Each end of a sealed transformer tank is closed by a wall that must also cool the oil and give way as it swells: it sheds about 1.6 kW into still air of up to 40 °C, with the top oil at most 60 K warmer, and takes up about 5.3 litres. The opening is 480 mm wide and 880 mm high, in a flat frame of 6 mm steel plates that offers a 10 mm lap all round, and from the frame's outer face there are 370 mm of free depth. It must bear 32 kPa at mid height when the relief valve lifts, and 35 kPa in a test of the empty tank; it stands outdoors, and we build 800 a year.

A plain sheet over this opening has 0.42 m² and hardly yields. I fold the sheet into ten hollow fins, 270 mm deep and 880 mm high, which have 10 x 2 x 0.27 x 0.88 = 4.75 m² of side. That is about 340 W/m², and the 5.3 litres need only 1.1 mm of bulge on average.

The fins stand 50 mm apart. Each holds a 6 mm gap of oil, which leaves about 41 mm of air between neighbours, enough for both draught and bulging.

The sheet is 1.6 mm S235, folded on a corrugating machine, with the fins' ends closed and welded. I estimate that a side folds at about 44 kPa, still to be tested. Strength goes with thickness squared, so 1.2 mm would keep 56 % of that and fold before the valve lifts.

The panel is 500 x 900 mm. Its flat margin covers the 10 mm lap, so one outside seam can be welded all round.

CAD program (CadQuery, mm):

```python
"""End fin panel."""

import cadquery as cq

TANK_W = 590
PANEL_H, PANEL_T, PANEL_RIM, PANEL_LAP = 900, 1.6, 10, 10  # the panel laps over the frame all round
FIN_PITCH, FIN_GAP = 50, 6
FIN_W = FIN_GAP + 2 * PANEL_T
END_FINS, END_DEPTH = 10, 270
CORNER_END_LEG = 55
END_PANEL = TANK_W - 2 * (CORNER_END_LEG - PANEL_LAP)
length = END_PANEL
count = END_FINS
depth = END_DEPTH


def fins(skin):
    return (
        cq.Workplane("XY", origin=(length / 2, 0, PANEL_RIM + skin))
        .rarray(FIN_PITCH, 1, count, 1)
        .rect(FIN_W - 2 * skin, depth - skin, centered=(True, False))
        .extrude(PANEL_H - 2 * (PANEL_RIM + skin))
    )


result = (
    cq.Workplane("XY")
    .box(length, PANEL_T, PANEL_H, centered=False)
    .union(fins(0))
    .cut(fins(PANEL_T))
)
```
